A servo stands up through the middle of a robot's flat top cover and needs a hood over it. Heights are from the cover's top face.

The motor runs on 220 V, is 60 mm square and ends 129 mm up. Its plugs reach 52 mm from the axis up to 90 mm high, and 50 mm up to 123. The cover is ABS and has a Ø150 hole with a recess round it, Ø168.6 and 1.5 mm deep, where the hood should seat flush. The customer's frame leaves 172 mm of height.

Water must run off, and no screws should show. The motor warms the air inside. The hood carries no load beyond a knock during cleaning. We build 200 robots a year, so tooling has to stay cheap.

A round, thin hood at 200 a year is a job for metal spinning: the mandrel costs far less than press or moulding tools. Soft 1050 aluminium spins well and passes the motor's heat outward.

The cap is a cone, Ø138 at the foot and Ø102 on top, 150 mm high at the top's edge and 153 mm in the middle, in 1.52 mm sheet. At 123 mm up it is still 52.7 mm in radius inside, so the plugs clear by some 2.7 mm. The motor's end has at least 19 mm above it.

The foot turns out through an 8 mm radius into a flat Ø168 flange. This drops into the recess, ends flush with the cover and is bonded there, so there are no screws and no raised edge to hold water. The sloping side sheds it, and the rounded top edge takes paint well. A flat top would keep water standing for some 85 mm across, so the top is a shallow cone, 3 mm higher in the middle, and falls by 3.4° all round. At 153 mm the hood still fits under the frame.

The hood also needs an earth. The ABS and the adhesive insulate it, so a damaged motor lead could make it live to the touch. An M4 aluminium stud therefore stands 10 mm into the hood, 30 mm up on the side away from the plugs, and a 2.5 mm² earth lead runs from there to the robot's earthed base. The stud's tip is 54 mm from the axis, the motor's corners 42 mm. A stud gun has no room inside, so the stud sits in a hole in the wall and is welded from outside. The weld is ground flush before painting; the stud and the wall round it inside are masked and stay bare.

The base's designer is asked for a blind M4 hole, 8 mm deep, with a bare seat, in the base's top under the hood, 75 mm from the axis on the stud's side. The lead is 300 mm long: with the cover lifted 140 mm, clear of the motor, stud and base are some 200 mm apart, and a hand can still reach the nut.

The part in FreeCAD (millimetres):

```python
"""Cap."""

import math
import FreeCAD as App
import Part
from FreeCAD import Vector

COVER_TOP = 236
CAP_TOP, CAP_TOP_R, CAP_FOOT_R, CAP_FLANGE_R = COVER_TOP + 150, 51, 69, 84
CAP_THICK = 1.52
CAP_CORNER = 8
CAP_FILLET = 8
CAP_CROWN = 3  # the top's middle stands this much above its edge, so that water runs off
EARTH_STUD, EARTH_STUD_UP = (4, 10), 30  # M4, its length inside the wall; height above the cover


def half_section(*corners):
    """A turned outline from (radius, z, corner radius) points, in the XZ plane."""
    points = [Vector(c[0], 0, c[1]) for c in corners]
    edges = []
    end = points[-1]
    for i, c in enumerate(corners):
        point = points[i]
        if len(c) > 2 and c[2]:
            back = (points[i - 1] - point).normalize()
            ahead = (points[(i + 1) % len(points)] - point).normalize()
            half = back.getAngle(ahead) / 2
            reach = c[2] / math.tan(half)
            middle = point + (back + ahead).normalize() * (c[2] / math.sin(half) - c[2])
            start, stop = point + back * reach, point + ahead * reach
            edges.append(Part.LineSegment(end, start).toShape())
            edges.append(Part.Arc(start, middle, stop).toShape())
            end = stop
        else:
            edges.append(Part.LineSegment(end, point).toShape())
            end = point
    return Part.Face(Part.Wire(edges))


def cap_line(inset):
    """The cap's outline from its axis to its rim, z = 0 at the top's edge, or the same that far inside."""
    height = CAP_TOP - COVER_TOP
    side, crown = math.atan2(height, CAP_FOOT_R - CAP_TOP_R), math.atan2(CAP_CROWN, CAP_TOP_R)
    shift = inset * math.tan(side / 2)
    middle, reach = (side + crown) / 2, inset / math.cos((side - crown) / 2)  # from the top's corner to the same corner inside
    return [(0, CAP_CROWN - inset / math.cos(crown)), (CAP_TOP_R - reach * math.sin(middle), -reach * math.cos(middle), CAP_CORNER + CAP_THICK - inset),
            (CAP_FOOT_R - shift, -height - inset, CAP_FILLET + inset), (CAP_FLANGE_R, -height - inset)]


def earth_stud_axis():
    """On the cap's outside, away from the plugs: a point, and the direction square to the wall, inward."""
    height, spread = CAP_TOP - COVER_TOP, CAP_FOOT_R - CAP_TOP_R
    origin = Vector(spread * EARTH_STUD_UP / height - CAP_FOOT_R, 0, EARTH_STUD_UP - height)
    return origin, Vector(height, 0, -spread).normalize()


cap = half_section(*cap_line(0), *cap_line(CAP_THICK)[::-1]).revolve(Vector(0, 0, 0), Vector(0, 0, 1), 360)
# The stud is welded from outside and ground flush, so it is drawn from the middle of the wall
origin, inward = earth_stud_axis()
stud = Part.makeCylinder(EARTH_STUD[0] / 2, EARTH_STUD[1] + CAP_THICK / 2, origin + inward * (CAP_THICK / 2), inward)

result = cap.fuse(stud).removeSplitter()
Part.show(result)
```
